Each end of a servo motor's stator core needs a piece that keeps the coil ends off the steel; that makes 20,000 pieces a year. The core has a 27 mm bore and twelve teeth 3.8 mm wide. Its slots run from 14.3 to 22 mm from the axis, with 2 mm mouths. A needle lays 85 turns on each tooth, between radii of 14.8 and 21.8 mm, and the turns must not slip into the bore or outward. At one end a ring-shaped circuit board rests 5 mm above the core. A 2.4 mm temperature sensor passes out radially there, centred 3 mm above the core, at 75 degrees from a tooth centre line. The surrounding housing is 49 mm in the bore at the narrower end. The winding runs on a 400 V drive at up to 130 C and is later potted in epoxy.

It must insulate, survive winding and repeat twelve tooth shapes, so it is moulded in flame-retardant PBT with 30 % glass.

A 1.5 mm plate copies the core's teeth and slots, and its 27.6 mm bore stays 0.3 mm a side behind the steel. An outer wall 1.1 mm thick and 48.2 mm across holds the turns in and clears the housing by 0.4 mm a side. It is 5 mm high, so its rim is also the board's seat.

At the inner end of each tooth stands a guard 3.6 mm wide, which keeps the turns out of the bore. It ends 1 mm below the board.

A 3 mm notch in the outer wall lets the sensor out. The other end doesn't need it, but with the notch in both, one mould serves the whole motor. The walls have about half a degree of draft.

The part in CadQuery (millimetres):

```python
"""End insulator."""

import math
import cadquery as cq

TEETH, TOOTH_W, SHOE_U, YOKE_U, MOUTH_W, SLOT_R = 12, 3.8, 14.3, 22, 2, 0.4
INSULATOR_T, INSULATOR_H, INSULATOR_BORE, INSULATOR_D, INSULATOR_WALL = 1.5, 5, 27.6, 48.2, 1.1
COIL_IN = 14.8
SENSOR_ANGLE = 75
SENSOR_NOTCH = 3


def polar(radius, angle):
    return radius * math.cos(math.radians(angle)), radius * math.sin(math.radians(angle))


def lean(height, angle):
    """How far a drafted wall moves over that height."""
    return height * math.tan(math.radians(angle))


HALF_PITCH = 180 / TEETH


def slot_corners():
    """A slot about the X axis, between parallel-sided teeth."""
    def beside_tooth(u):
        (x, y), (dx, dy) = polar(u, HALF_PITCH), polar(TOOTH_W / 2, HALF_PITCH - 90)
        return x + dx, y + dy

    (ax, ay), (bx, by), slant = beside_tooth(SHOE_U), beside_tooth(YOKE_U), math.cos(math.radians(HALF_PITCH))
    return [(SHOE_U / slant, 0), (ax, -ay), (bx, -by), (YOKE_U / slant, 0), (bx, by), (ax, ay)]


def slots():
    mouth = cq.Workplane("XY").center(SHOE_U, 0).rect(4, MOUTH_W).extrude(INSULATOR_T)
    slot = (
        cq.Workplane("XY")
        .polyline(slot_corners())
        .close()
        .extrude(INSULATOR_T)
        .edges("|Z")
        .fillet(SLOT_R)
        .union(mouth)
        .val()
    )
    return cq.Workplane("XY").polarArray(0, HALF_PITCH, 360, TEETH).eachpoint(lambda loc: slot.moved(loc))


outer, guard = INSULATOR_D / 2, COIL_IN - INSULATOR_BORE / 2 - 0.05
inner, slope = outer - INSULATOR_WALL, lean(INSULATOR_H, 0.6)

plate = (
    cq.Workplane("XY")
    .circle(outer - INSULATOR_WALL / 2)
    .circle(INSULATOR_BORE / 2)
    .extrude(INSULATOR_T)
    .cut(slots())
)
rim = (
    cq.Workplane("XZ")
    .polyline([(inner, 0), (outer, 0), (outer - slope, INSULATOR_H), (inner + slope, INSULATOR_H)])
    .close()
    .revolve(360, (0, 0, 0), (0, 1, 0))
)
# guards keep the end turns out of the bore
guards = (
    cq.Workplane("XY", origin=(0, 0, INSULATOR_T))
    .polarArray(COIL_IN - guard / 2, 0, 360, TEETH)
    .rect(guard, TOOTH_W - 0.2)
    .extrude(INSULATOR_H - INSULATOR_T - 1, taper=0.6)
)
# for the thermistor
notch = (
    cq.Workplane(
        cq.Plane(
            origin=(*polar(outer, SENSOR_ANGLE), INSULATOR_H),
            xDir=(*polar(1, SENSOR_ANGLE), 0),
            normal=(0, 0, -1),
        )
    )
    .rect(3 * INSULATOR_WALL, SENSOR_NOTCH)
    .extrude(INSULATOR_H - INSULATOR_T, taper=1)
)

result = plate.union(rim).union(guards).cut(notch)
```
